A power distribution unit needs a place for its ratings, safety text and serial number, readable from above with the machine's lid off.
- It goes on the flat steel roof, 90 mm wide. Datum: the roof's front end and centreline.
- Other films cover the roof's outer edges up to 38 from the front end.
- A flush screw sits 103.5 from the front end, 39 left of the centreline, and must stay reachable.
- Air inside the machine reaches 40 °C; the roof runs somewhat warmer.
- The text must last the unit's life and survive wiping.
- The lid is close above, so keep it under 0.5 thick.
- 20,000 a year, each with its own serial number.

Paper would scuff and soak up cleaner, so I take white adhesive polyester film, 0.1 thick, which can be printed with a serial number just before it is applied. It also leaves the gap under the lid practically unchanged.

The size is 46 x 62, with the long side across the roof. Centred 62 from the front end, it runs from 39 to 85, which clears the edge films by 1 and the screw by about 18. Corners have a radius of 1, because square ones lift first when the roof is wiped. A steel-rule die cuts the outline.

The model, in CadQuery:

```python
"""Label, about its middle, which lies on the roof's centreline 62 from the front end; x runs to the rear, and the adhesive face is z = 0."""

import cadquery as cq

FILM = 0.1
LABEL_L = 46
LABEL_W = 62

result = (
    cq.Workplane("XY")
    .rect(LABEL_L, LABEL_W)
    .extrude(FILM)
    .edges("|Z")
    .fillet(1)
)
```
